Three shafts in a robot's wrist need the same belt pulley, so 2,400 a year. Each shaft is 25.012 mm across, with a 6 x 4 x 14 key set 2.5 mm deep, and has nothing on its end to hold a pulley. The belts are HTD 8M, 20 mm wide. One is 600 mm long on 204 mm centres, the other 720 mm on 264 mm; both run at 1:1, and a roller takes up about 8 mm of slack in each. The pulley at a belt's other end faces the opposite way. The pulleys lie in two layers, 24.5 mm from one to the next, and the nearest wall, that of the chamber's cover round the outer layer, is 37 mm from a shaft's axis. Peak torque is 22 N m at 3,000 rpm, between 10 and 55 °C.

Both belts lead to the same tooth count: 600 − 8 − 408 and 720 − 8 − 528 each leave 184 mm, which is 23 teeth of 8 mm. One pulley therefore serves all three places.

It is 24 mm wide, so the layers pass each other with 0.5 mm. That is 22.5 mm of teeth and a 1.5 mm flange. As the mating pulley is turned round, its flange guards the belt's other edge. Two flanges of 2 mm would leave 24 − 2 − 2 = 20 mm between them, so the 20 mm belt would have no side play and rub on both. Flanges of 1.5 mm leave 21 mm, which gives the belt 1 mm. The 600 mm belt has this pulley at both ends. The 720 mm belt's other pulley is a different piece, and I ask its designer for the same 1.5 mm flange and 22.5 mm of teeth. The flange is 63 mm across and clears the cover's wall by 5 mm.

There is no room for a clamping screw or a nut, so the pulley is shrunk on and the key takes the torque. The bore is 24.955 mm, 0.057 mm under the shaft. Aluminium on steel loses about 0.01 mm of that at 55 °C. Warming the pulley 120 °C above the shaft opens it by 0.07 mm.

I turn it from 7075-T6 bar, then mill the teeth and broach the keyway.

The model, in CadQuery:

```python
"""Wrist pulley."""

import math
import cadquery as cq

SHAFT_5 = (25, 17)  # outside and bore
SHRINK = 0.045
WIDE_KEY = (6, 4, 2.5, 14)
BELT_PITCH = 8
PULLEY_WIDTH = 24
PULLEY_FLANGE = 1.5  # two that face each other leave the 20 mm belt 1 mm of side play
GROOVE_D = 5.56
GROOVE_DEPTH = 3.4
WRIST_TEETH = 23

chamfer = 0.4
face = PULLEY_WIDTH - PULLEY_FLANGE
tip_r = round(WRIST_TEETH * BELT_PITCH / math.pi - 1.37, 2) / 2
flange_r = tip_r + 3
bore_r = (SHAFT_5[0] - SHRINK) / 2
groove_r = tip_r - GROOVE_DEPTH + GROOVE_D / 2

width, height, depth = WIDE_KEY[:3]
reach = round(bore_r + height - depth + 0.2, 1)

outside = [
    (tip_r - chamfer, 0),
    (tip_r, chamfer),
    (tip_r, face),
    (flange_r - chamfer, face),
    (flange_r, face + chamfer),
    (flange_r, PULLEY_WIDTH - chamfer),
    (flange_r - chamfer, PULLEY_WIDTH),
]
inside = [
    (bore_r + chamfer, 0),
    (bore_r, chamfer),
    (bore_r, PULLEY_WIDTH - chamfer),
    (bore_r + chamfer, PULLEY_WIDTH),
]

part = (
    cq.Workplane("XZ")
    .polyline(outside + inside[::-1])
    .close()
    .revolve(360, (0, 0), (0, 1))
)

grooves = (
    cq.Workplane("XY", origin=(0, 0, -1))
    .polarArray(groove_r + 3, 0, 360, WRIST_TEETH)
    .slot2D(6 + GROOVE_D, GROOVE_D)
    .extrude(face + 1)
)

keyway = (
    cq.Workplane("XY", origin=(reach / 2, 0, -20))
    .rect(reach, width)
    .extrude(80)
)

result = part.cut(grooves).cut(keyway)
```
